Design the head that holds an ultrasonic range finder on the front of a small indoor robot, 30 a year. Measured from the head's centre on the body's front face, the module has a 45 x 20 mm board with 2 mm holes at x = ±20, y = ±7.5, two cans of 16 mm diameter and 12 mm length at x = ±13, and a header with its plug on the back, which needs room behind the body's face. Two upright brackets stand against the head at x = ±26.5 and take M3 screws from outside at y = ±6.5, 8 mm in front of the body; the panel below ends at y = -13 and stands 1.5 mm in front of the body's face, kit parts with 4 mm holes at 13 mm pitch should fit on top and underneath, and the only loads are its own weight and pupils' fingers.

The module has to go in from behind and look out in front, so the housing is a box with an open back, 53 x 26 mm and 13.25 mm deep. The width fills the space between the brackets. It prints in PLA on its front face, which needs no support inside.

Two bores of 16.4 mm guide the cans, with a small lead-in on the inside. Four posts hold the board's face 3.75 mm in front of the body, so the cans stand out 2.5 mm and the header can reach back through the open rear. Two screws on a diagonal hold the board. Their 1.4 mm pilot holes are too fine to print and are drilled.

Nobody can hold a nut inside once the head is in place. A 3 mm pad at each end therefore has two slots, open at the back, where M3 nuts click in. Four kit holes in the top and four underneath take add-ons, though there is no room for a nut behind the outer ones. The upper holes are 6.5 mm in front of the body, the lower ones 8 mm. A kit plate's edge is 6.5 mm from its own holes, so with the lower holes at 6.5 mm too, a plate underneath would run 1.5 mm into the panel, and M3 screws in 4 mm holes give only 1 mm. At 8 mm its edge just meets the panel's face, and the screws' play keeps it free.

The model, in CadQuery:

```python
"""Sensor housing. Open at z = 0, the eyes at the top; it prints on its face."""

import math
import cadquery as cq

PITCH = 13
WALL = 1.5
THIN = 1.2  # ribs and light walls, three beads
HOLE, MOUTH = 4, 4.4  # every hole of the grid widens at both faces
LEAD_IN = 0.3
DROP = 2.8  # centre to peak of a teardrop hole, which prints in an upright wall without sagging
EDGE_RADIUS = 0.6
PUSH = 0.2  # clearance of a part that is pushed in
HALF = PITCH / 2
CLEARANCE = 3.4
FLATS = 5.5
NUT = 2.4
SMALL_SCREW_PILOT = 1.4
POST = 4
PILOT_DEPTH = 5
SINK, SLOT_WALL = 0.5, 0.9  # how far the slot is let into the wall; its floor and cheeks
SLOT_WIDTH, SLOT_HEIGHT, SLOT_END = FLATS + PUSH, NUT + PUSH, 3.2
NECK, NECK_END, SLOT_MOUTH = 5.4, 2.2, 3  # width of the neck; from the screw's axis to its end, and to where the floor stops
PAD = SLOT_HEIGHT + SLOT_WALL - SINK
HOUSING_WIDTH, HOUSING_DEPTH = 53, 13.25
HOUSING_BOLTS = WALL + HALF  # so far out, an 8.5 mm socket passes the heads of the screws that hold the brackets to the body
CAN_BORE = 16.4
SONAR_HOLES = (40, 15)
SONAR_SCREWS = [(s * SONAR_HOLES[0] / 2, s * SONAR_HOLES[1] / 2) for s in (-1, 1)]
SONAR_FACE = 3.75
X, Y, Z = cq.Vector(1, 0, 0), cq.Vector(0, 1, 0), cq.Vector(0, 0, 1)
ON_FLOOR = (True, True, False)


def frame(at, out, along):
    """A place whose z points along out and whose x points along along."""
    return cq.Location(cq.Plane(origin=at, xDir=along, normal=out))


def row(count, pitch=PITCH):
    """Evenly spaced positions, centred on zero."""
    return [(k - (count - 1) / 2) * pitch for k in range(count)]


def hole_form(depth):
    """The kit's teardrop hole, from z = 0 down through a wall; its peak points along x."""
    r, flare = HOLE / 2, (MOUTH - HOLE) / 2
    bore = (
        cq.Workplane("XZ")
        .polyline([(0, 0), (0, -depth), (r + flare, -depth), (r, flare - depth), (r, -flare), (r + flare, 0)])
        .close()
        .revolve(360, (0, 0, 0), (0, 1, 0))
    )
    peak = (
        cq.Workplane("XY")
        .polyline([(0, 0), (0.75 * r, -0.63 * r), (DROP, 0), (0.75 * r, 0.63 * r)])
        .close()
        .extrude(-depth)
    )
    return bore.union(peak)


def slot_form():
    """The room for a captive nut on the wall z = 0: seat, neck, the well at +x that it is laid into, and the hole for the screw's tip."""
    half, slope, well_end = SLOT_WIDTH / 2, math.tan(math.radians(30)), PITCH - SLOT_MOUTH
    flank = lambda y: (SLOT_WIDTH - y) * slope  # the seat is a hexagon
    side = [(-SLOT_END, SLOT_WIDTH - SLOT_END / slope), (-flank(half), half), (flank(half), half), (flank(NECK / 2), NECK / 2), (NECK_END, NECK / 2), (SLOT_MOUTH, half)]
    seat = (
        cq.Workplane("XY", origin=(0, 0, -SINK))
        .polyline([(x, -y) for x, y in side] + side[::-1])
        .close()
        .extrude(SLOT_HEIGHT)
    )
    well = (
        cq.Workplane("XY", origin=((SLOT_MOUTH + well_end) / 2, 0, -SINK))
        .box(well_end - SLOT_MOUTH, SLOT_WIDTH, SINK + PAD, centered=ON_FLOOR)
    )
    tip = cq.Workplane("XY").circle(CLEARANCE / 2).extrude(PAD + SINK)
    return seat.union(well).union(tip)


def kit_holes(body, points, out, peak, depth=WALL):
    """Cuts teardrop kit holes into the face that looks along out."""
    form = hole_form(depth).val()
    for p in points:
        body = body.cut(form.moved(frame(p, out, peak)))
    return body


def nut_slots(body, points, out, mouth):
    """Cuts slots for captive nuts into a pad on the face that looks along out; they open toward mouth."""
    form = slot_form().val()
    for p in points:
        body = body.cut(form.moved(frame(p, out, mouth)))
    return body


width, height, inside = HOUSING_WIDTH, 2 * PITCH, HOUSING_DEPTH - WALL
housing = (
    cq.Workplane("XY")
    .box(width, height, HOUSING_DEPTH, centered=ON_FLOOR)
    .edges("|Z")
    .fillet(EDGE_RADIUS)
    .cut(cq.Workplane("XY").box(width - 2 * WALL, height - 2 * THIN, inside, centered=ON_FLOOR))
)

# pads for the nuts, and posts for the range finder's board
face = cq.Workplane("XY", origin=(0, 0, SONAR_FACE))
pads = (
    face.rarray(width - 2 * WALL - PAD, 1, 2, 1)
    .rect(PAD, height - 2 * THIN)
    .extrude(inside - SONAR_FACE)
)
posts = (
    face.rarray(SONAR_HOLES[0] + POST / 2, SONAR_HOLES[1], 2, 2)
    .slot2D(POST / 2 + POST, POST)
    .extrude(inside - SONAR_FACE)
)
pilots = face.pushPoints(SONAR_SCREWS).circle(SMALL_SCREW_PILOT / 2).extrude(PILOT_DEPTH)
housing = housing.union(pads).union(posts).cut(pilots)

# bores for the HC-SR04's 16 mm cans
can = (
    cq.Workplane("XZ")
    .polyline([(0, 0), (CAN_BORE / 2 + LEAD_IN, 0), (CAN_BORE / 2, LEAD_IN), (CAN_BORE / 2, WALL), (0, WALL)])
    .close()
    .revolve(360, (0, 0, 0), (0, 1, 0))
)
for x in (-PITCH, PITCH):
    housing = housing.cut(can.translate((x, 0, inside)))

for s in (-1, 1):
    housing = nut_slots(housing, [(s * (width / 2 - WALL), y, HOUSING_BOLTS) for y in row(2)], X * -s, -Z)
    housing = kit_holes(housing, [(x, s * height / 2, HALF if s > 0 else WALL + HALF) for x in row(4)], Y * s, peak=-Z, depth=THIN)  # a plate underneath lies in front of the panel
    housing = kit_holes(housing, [(s * width / 2, y, HOUSING_BOLTS) for y in row(2)], X * s, peak=-Z)

result = housing
```
